In a powered hip joint, a greased strain wave gear sits directly under an open motor. A wall must keep the grease at the teeth, from minus 40 to 70 °C. Heights are from the circular spline's motor-side face, in mm.

- Housing bore round the wall: 70.05.
- Twelve M3 cap screws on a 62 circle, heads 5.5, hold the spline and may hold the wall.
- The flexspline, about 50.4 across, turns flush with the face.
- The wave generator's hub, 20.9 across, turns and reaches 4.7.
- Above it runs a 12 mm shaft, for a 12 × 19 × 3 lip seal.
- The rotor's disc begins at 10.2, and its magnets, outside a radius of 20, at 8.2. Stationary windings begin at 5.2, outside a radius of 26.8.
- Only grease pressure loads it.
- 100 a year.

The wall has to fit between turning parts on both sides, so it is a thin stepped disc, turned from 7075.

A 1 mm rim lies under the spline's own screws, through twelve 3.2 mm holes, so it needs no fastenings of its own. Inside the rim a recess 52.6 across and 1.5 deep clears the flexspline. The floor over it is 1.5 thick and ends at 3.0, which leaves 2.2 to the windings.

A central boss, 25.4 across, rises round the wave generator's hub with 0.75 of radial clearance. Above the hub it narrows to the 19 mm seal seat. A 1 mm lip backs the seal and ends at 9.4, which is 0.8 short of the rotor.

Face and seal seat are turned in one chucking, so the seal stands square to the spline.

The part in OpenSCAD (millimetres):

```openscad
// Grease wall. z runs toward the motor, and the spline's motor-side face, the zero of the heights above, is at z = 53.8.

$fn = 192;
eps = 0.01;

LEAD_IN = 0.5;
HUB_TOP = 25;
SPLINE_OD = 70;
SPLINE_W = 7.5;
SPLINE_PCD = 62;
SPLINE_SCREWS = 12;
CUP_DEPTH = 21.3;
SPLINE_Z = HUB_TOP + CUP_DEPTH;
WALL_Z = SPLINE_Z + SPLINE_W;
WALL_RIM = 1;
WALL_GAP = 1.5;
WALL_T = 1.5;
WALL_BOSS = 25.4;
WALL_HOLE = 3.2;
ROTOR_SEAL = [12, 19, 3];
ROTOR_SEAL_Z = 59.2;
WALL_TOP = ROTOR_SEAL_Z + ROTOR_SEAL[2] + 1;

GREASE_WALL_OUT = [
    [SPLINE_OD / 2 - 0.2, WALL_Z],
    [SPLINE_OD / 2 - 0.2, WALL_Z + WALL_RIM, 0.3],
    [27.8, WALL_Z + WALL_RIM],
    [27.8, WALL_Z + WALL_GAP + WALL_T, 0.3],
    [WALL_BOSS / 2, WALL_Z + WALL_GAP + WALL_T],
    [WALL_BOSS / 2, WALL_TOP, LEAD_IN]
];
GREASE_WALL_IN = [
    [26.3, WALL_Z],
    [26.3, WALL_Z + WALL_GAP],
    [11.2, WALL_Z + WALL_GAP],
    [11.2, ROTOR_SEAL_Z],
    [ROTOR_SEAL[1] / 2, ROTOR_SEAL_Z, 0.3],
    [ROTOR_SEAL[1] / 2, WALL_TOP - 1],
    [ROTOR_SEAL[0] / 2 + 1, WALL_TOP - 1],
    [ROTOR_SEAL[0] / 2 + 1, WALL_TOP]
];

function xy(p) = [p[0], p[1]];
function toward(p, q, d) = p + (q - p) * d / norm(q - p);
function reversed(points) = [for (i = [len(points) - 1 : -1 : 0]) points[i]];

// A closed outline of [r, z] points, with a chamfer wherever a point has a third number.
function chamfered(points) = let (n = len(points)) [
    for (i = [0 : n - 1])
        let (p = points[i], before = points[(i + n - 1) % n], after = points[(i + 1) % n])
        each len(p) == 2
            ? [p]
            : [for (q = [before, after]) toward(xy(p), xy(q), p[2])]
];

// What a turned piece is revolved from; both lists run up the axis.
module half_section(outside, inside) {
    polygon(chamfered(concat(outside, reversed(inside))));
}

difference() {
    rotate_extrude() half_section(GREASE_WALL_OUT, GREASE_WALL_IN);
    for (i = [0 : SPLINE_SCREWS - 1])
        rotate([0, 0, i * 360 / SPLINE_SCREWS])
            translate([SPLINE_PCD / 2, 0, WALL_Z - eps])
                cylinder(d = WALL_HOLE, h = WALL_RIM + 2 * eps);
}
```
